The pressure-holding block of a hydraulic valve. A spool in it links pump P and tank T to work ports A and B. Datum: centre of the mounting face, x along the spool, z up.

- ISO 4401-03 subplate: P (0, -10.4), A (-8.8, 0), B (8.7, 0), T (0, 10.4), O-rings 9.25 x 1.78; M5 x 50 screws at (-21.5, ±15.5), (19, ±16.25), at least 7 mm into the subplate.
- Spool: 12 mm, axis at z = 23.5, lands at x = ±(4 to 13) and ±(19.5 to 23.5), stroke ±2.8. At rest it overlaps 1 mm toward P, 1.5 mm toward T.
- 14.5 mm washers seat at x = ±23.5.
- Solenoid tubes: M20 x 1, entering 8.5 mm from x = ±34.5, O-ring 18 x 1.5 behind the thread, 7.1 kN pull. Their oil drains to T.
- Nameplate on top: M2.5 screws at (11.5, ±16.25).
- 350 bar at P, A, B; 210 at T; 60 L/min.
- Width up to 50 mm; 50,000 a year.

The spool needs five ring galleries, T, A, P, B, T, and a link between the outer two. Drilling that from solid takes cross holes and plugs, so I cast it in GJL-300 round one sand core. Rings 20 mm across and 4.5 mm wide at 8.25 mm pitch leave walls 3.75 mm thick at the root against 350 bar.

A cast edge is too rough to time a spool. Grooves 15 mm across and 6.5 mm wide are therefore machined into A and B. Their edges at 5 and 11.5 mm give the overlaps of 1 and 1.5 mm.

The bore widens at 23.5 mm into a chamber, whose step seats the washer. A 2.5 mm hole drains each chamber to T. The O-ring seat behind each M20 thread is 20.7 mm across and opens at 30° to 21.7 mm, so the ring slides in uncut. The block is 45 mm wide and 49 mm high; counterbores 7 mm deep leave 8 mm of each M5 x 50 in the subplate.

CAD program (FreeCAD, mm):

```python
"""Body."""

import FreeCAD as App
import Part
from FreeCAD import Vector
import math

BODY_L, BODY_W, BODY_H, BODY_CHAMFER = 69, 45, 49, 0.4
END = BODY_L / 2
AXIS_Z = 23.5
BOLTS = [(-21.5, 15.5), (19, 16.25), (19, -16.25), (-21.5, -15.5)]  # ISO 4401-03
BOLT_D, COUNTERBORE_D = 5.5, 9.5
COUNTERBORE_DEPTH = 7  # for ISO 4762 M5 x 50
PORTS = {"P": (0, -10.4), "A": (-8.8, 0), "B": (8.7, 0), "T": (0, 10.4)}  # ISO 4401-03
PORT_D, PORT_DEPTHS = 7, {"P": 17, "A": 8, "B": 8, "T": 9}  # A and B end in their cored lobes, well below the other galleries
RECESS_D, RECESS_DEPTH = 12.4, 1.35  # for O-rings 9.25 x 1.78
FIELDS, FIELD_W, FIELD_DEPTH = [(-12.7, 14), (0, AXIS_Z), (12.7, 14)], 10, 1.2
BORE_D, BORE_CHAMFER, STEP_X = 12, 0.3, 23.5
GALLERY_PITCH, GALLERY_D, GALLERY_W = 8.25, 20, 4.5  # T, A, P, B, T
METERING_D, METERING_W = 15, GALLERY_W + 2  # the machined edges of A and B
P_LOBE, WORK_LOBE, T_LOBE, LOBE_R, CORE_R = (-10, 16), (0, 9.2), (5.7, 13.4), 4.2, 2
CHANNEL = [(-16.5, 6.8), (-11, 10.6), (11, 10.6), (16.5, 6.8)]  # joins both T galleries, midway between ports and screw holes
CHANNEL_W, CHANNEL_Z, CHANNEL_H = 5.2, 4.5, 9
POLE_THREAD, POLE_PITCH, POLE_TAP_DEPTH = 20, 1, 9.5  # M20 x 1
SEAL_SEAT_D, SEAL_SEAT_L, SEAL_MOUTH_D, SEAL_LEAD_IN = 20.7, 2.2, 21.7, 30  # for an O-ring 18 x 1.5, which is 21.4 across on its neck
VENT_D, VENT_R, VENT_L = 2.5, 8.1, STEP_X - 2 * GALLERY_PITCH  # from each end chamber to T
NAMEPLATE_SCREWS = [(11.5, 16.25), (11.5, -16.25)]
SMALL_SCREW, SMALL_PITCH, SMALL_TAP_DEPTH, SMALL_DRILL_DEPTH = 2.5, 0.45, 6, 7.5

ORIGIN, X, Y, Z = Vector(0, 0, 0), Vector(1, 0, 0), Vector(0, 1, 0), Vector(0, 0, 1)


def half_section(points):
    """The face between (x, diameter) points, to revolve about x."""
    corners = [Vector(x, d / 2, 0) for x, d in points]
    return Part.Face(Part.makePolygon(corners + corners[:1]))


def drilled(depth, d):
    """The half section of a drilled hole that runs along x."""
    return half_section([(0, 0), (0, d), (depth, d), (depth + 0.3 * d, 0)])


def make_gallery(lobe):
    """A ring round the bore, drawn out to a lobe toward its port."""
    centre = Vector(-GALLERY_W / 2, 0, AXIS_Z)
    along = Vector(-GALLERY_W / 2, *lobe) - centre
    reach = along.Length
    along.normalize()
    across = X.cross(along)

    def at(a, b):
        return centre + along * a + across * b

    # the fillets between ring and lobe
    ring_r = GALLERY_D / 2
    b = LOBE_R + CORE_R
    a = math.sqrt((ring_r + CORE_R) ** 2 - b ** 2)
    angle = math.atan2(b, a)
    middle = angle / 2 + math.radians(225)
    left, right = [[at(ring_r * math.cos(angle), side * ring_r * math.sin(angle)),
                    at(a + CORE_R * math.cos(middle), side * (b + CORE_R * math.sin(middle))),
                    at(a, side * LOBE_R)] for side in (1, -1)]
    outline = [
        Part.Arc(left[0], at(-ring_r, 0), right[0]),
        Part.Arc(*right),
        Part.LineSegment(right[2], at(reach, -LOBE_R)),
        Part.Arc(at(reach, -LOBE_R), at(reach + LOBE_R, 0), at(reach, LOBE_R)),
        Part.LineSegment(at(reach, LOBE_R), left[2]),
        Part.Arc(left[2], left[1], left[0]),
    ]
    gallery = Part.Face(Part.Wire([c.toShape() for c in outline])).extrude(X * GALLERY_W)
    return gallery.makeFillet(CORE_R, [e for e in gallery.Edges if e.BoundBox.XLength < GALLERY_W / 2])


def make_oil_ways():
    """The room that the sand core leaves: five galleries, and the channel that joins the outer two."""
    galleries = [make_gallery(lobe).translated(X * (k * GALLERY_PITCH))
                 for k, lobe in enumerate([T_LOBE, WORK_LOBE, P_LOBE, WORK_LOBE, T_LOBE], -2)]
    start, _, (bend_x, bend_y), end = CHANNEL
    bend = math.atan2(bend_y - end[1], end[0] - bend_x)
    arc_x, arc_y = bend_x - CHANNEL_W * math.tan(bend / 2), bend_y - CHANNEL_W
    right = [Vector(arc_x + CHANNEL_W * math.sin(t), arc_y + CHANNEL_W * math.cos(t), CHANNEL_Z) for t in (0, bend / 2, bend)]
    left = [Vector(-p.x, p.y, p.z) for p in reversed(right)]
    path = Part.Wire([c.toShape() for c in (
        Part.LineSegment(Vector(*start, CHANNEL_Z), left[0]),
        Part.Arc(*left),
        Part.LineSegment(left[2], right[0]),
        Part.Arc(*right),
        Part.LineSegment(right[2], Vector(*end, CHANNEL_Z)),
    )])
    outline = path.makeOffset2D(CHANNEL_W / 2)
    channel = Part.Face(Part.Wire(outline.Edges)).extrude(Z * CHANNEL_H)
    channel = channel.makeFillet(CORE_R, [e for e in channel.Edges if e.BoundBox.ZLength < CHANNEL_H / 2])
    return channel.multiFuse(galleries).removeSplitter()


def rounded_square(x, y, z, w, r):
    """A square wire with rounded corners, square to y."""
    arcs = []
    for k, (i, j) in enumerate([(1, 1), (-1, 1), (-1, -1), (1, -1)]):
        corner = Vector(x + i * (w / 2 - r), y, z + j * (w / 2 - r))
        angles = [math.radians(90 * k + t) for t in (0, 45, 90)]
        arcs.append([corner + Vector(r * math.cos(t), 0, r * math.sin(t)) for t in angles])
    edges = []
    for k, arc in enumerate(arcs):
        edges.append(Part.Arc(*arc).toShape())
        edges.append(Part.LineSegment(arc[2], arcs[(k + 1) % 4][0]).toShape())
    return Part.Wire(edges)


def make_fields():
    """The three sunk fields on the front that mark the ports."""
    inset = FIELD_DEPTH * math.tan(math.radians(25))
    front = -BODY_W / 2
    return [Part.makeLoft([rounded_square(x, front, z, FIELD_W, 1),
                           rounded_square(x, front + FIELD_DEPTH, z, FIELD_W - 2 * inset, 1 - inset)], True, True)
            for x, z in FIELDS]


lead_in = (SEAL_MOUTH_D - SEAL_SEAT_D) / 2 / math.tan(math.radians(SEAL_LEAD_IN))
chamber = half_section([(STEP_X - BORE_CHAMFER, 0), (STEP_X - BORE_CHAMFER, BORE_D), (STEP_X, BORE_D + 2 * BORE_CHAMFER), (STEP_X, POLE_THREAD - POLE_PITCH),
                        (END - POLE_TAP_DEPTH, POLE_THREAD - POLE_PITCH), (END - POLE_TAP_DEPTH, POLE_THREAD), (END - SEAL_SEAT_L, POLE_THREAD),
                        (END - SEAL_SEAT_L, SEAL_SEAT_D), (END - lead_in, SEAL_SEAT_D), (END, SEAL_MOUTH_D), (END, 0)])
chamber = chamber.revolve(ORIGIN, X, 360).translated(Z * AXIS_Z)

body = Part.makeBox(BODY_L, BODY_W, BODY_H, Vector(-END, -BODY_W / 2, 0))
body = body.makeChamfer(BODY_CHAMFER, [e for e in body.Edges if e.BoundBox.XLength < 1])

cuts = [make_oil_ways()] + make_fields()
cuts.append(Part.makeCylinder(BORE_D / 2, BODY_L, Vector(-END, 0, AXIS_Z), X))
for x in (-GALLERY_PITCH, GALLERY_PITCH):
    cuts.append(Part.makeCylinder(METERING_D / 2, METERING_W, Vector(x - METERING_W / 2, 0, AXIS_Z), X))
for x in (-STEP_X, STEP_X - VENT_L):
    cuts.append(Part.makeCylinder(VENT_D / 2, VENT_L, Vector(x, 0, AXIS_Z + VENT_R), X))
for turn in (0, 180):
    cuts.append(chamber.rotated(ORIGIN, Z, turn))
for name, (x, y) in PORTS.items():
    port = drilled(PORT_DEPTHS[name], PORT_D).revolve(ORIGIN, X, 360)
    cuts.append(port.rotated(ORIGIN, Y, -90).translated(Vector(x, y, 0)))
for x, y in PORTS.values():
    cuts.append(Part.makeCylinder(RECESS_D / 2, RECESS_DEPTH, Vector(x, y, 0)))
for x, y in BOLTS:
    cuts.append(Part.makeCylinder(BOLT_D / 2, BODY_H, Vector(x, y, 0)))
    cuts.append(Part.makeCylinder(COUNTERBORE_D / 2, COUNTERBORE_DEPTH, Vector(x, y, BODY_H - COUNTERBORE_DEPTH)))
for x, y in NAMEPLATE_SCREWS:
    cuts.append(Part.makeCylinder((SMALL_SCREW - SMALL_PITCH) / 2, SMALL_DRILL_DEPTH, Vector(x, y, BODY_H - SMALL_DRILL_DEPTH)))
    cuts.append(Part.makeCylinder(SMALL_SCREW / 2, SMALL_TAP_DEPTH, Vector(x, y, BODY_H - SMALL_TAP_DEPTH)))
for tool in cuts:
    body = body.cut(tool)

result = body.removeSplitter()
Part.show(result)
```
